Where the two shells of a round robot meet, screws and a service button have to be hidden yet reachable by hand, without tools. One cover must serve the left and right seams; 2,000 are needed a year.

Measured from the robot's axis (x outward, y rearward from the seam) and from the opening's middle height:
- The shells' outside has a radius of 250 mm, and the cover should lie flush with it.
- The opening runs from y -0.2 to 30. It is 221 mm high at the seam and 220 at its rear edge, where the corners have a radius of 6.
- Screwed tabs behind it reach out to x 246.5, at heights of 89 to 103 above and 53 to 67 below the middle (the same at both seams). The button, at the left seam only, is 14 mm across; its centre is at y 9, 18 above the middle, and it ends at x 245.8.
- A steel plate lies behind them with its face at x 244, from y -2 to 34. The face is flat from 80 below to 116 above the middle.
- The shell has a finger-nail notch under the lower edge.
- Indoor use; it must stay on over door thresholds.

The steel plate behind the opening settles the fastening: magnets hold the cover, and a finger nail lifts it. I mould it in ABS like a plain lid, parted at its flat back.

The back lies at x 246.7, which is 0.2 mm clear of the tabs. The front follows the 250 mm radius, so the cover is 3.3 mm thick at the seam and thins to 1.5 mm at its rear edge. At 29.3 x 219.3 mm it leaves about 0.3 to 0.9 mm round its edges, and these taper 1 degree for the mould.

Two cups take magnets 8 x 3 mm, 75 mm above and below the middle, clear of the tabs either way up. Their bore is 8.1 mm, so the magnets are glued in; otherwise they would stay on the steel when the cover is lifted. The cups end 0.3 mm short of the plate, so the magnets touch the steel and the plastic doesn't hold them off. The shape is symmetrical about its middle height, so turning it over makes it fit the other seam.

CAD program (CadQuery, mm):

```python
"""Seam cover. Origin on the shell's axis, at the cover's middle height."""

import cadquery as cq

SHELL_R = 250
TOP_Z = 306
STRIP_W = 30
STRIP_H = 220
STRIP_ROUND = 6
TAB_X = 244
TAB_T = 2.5
STRIP_BACK = TAB_X + TAB_T + 0.2
MAGNET_PITCH, MAGNET_D, MAGNET_T = 150, 8, 3

drum = cq.Workplane("XY").circle(SHELL_R).extrude(TOP_Z, both=True)

outline = (
    cq.Sketch()
    .rect(STRIP_W - 0.7, STRIP_H - 0.7)
    .vertices(">X")
    .fillet(STRIP_ROUND)
)
cover = (
    cq.Workplane("YZ", origin=(STRIP_BACK, STRIP_W / 2, 0))
    .placeSketch(outline)
    .extrude(5, taper=1)
    .intersect(drum)
)

# cups for the magnets
cup = cq.Solid.makeCone(
    MAGNET_D / 2 + 1.4, MAGNET_D / 2 + 1.5, MAGNET_T, pnt=cq.Vector(0, 0, 0.3)
)
cups = (
    cq.Workplane("YZ", origin=(TAB_X, STRIP_W / 2, 0))
    .rarray(1, MAGNET_PITCH, 1, 2)
    .eachpoint(lambda loc: cup.moved(loc), True)
)
magnets = (
    cq.Workplane("YZ", origin=(TAB_X, STRIP_W / 2, 0))
    .rarray(1, MAGNET_PITCH, 1, 2)
    .circle(MAGNET_D / 2 + 0.05)
    .extrude(MAGNET_T)
)
for solid in cups.vals():
    cover = cover.union(cq.Workplane(obj=solid))

result = cover.cut(magnets)
```
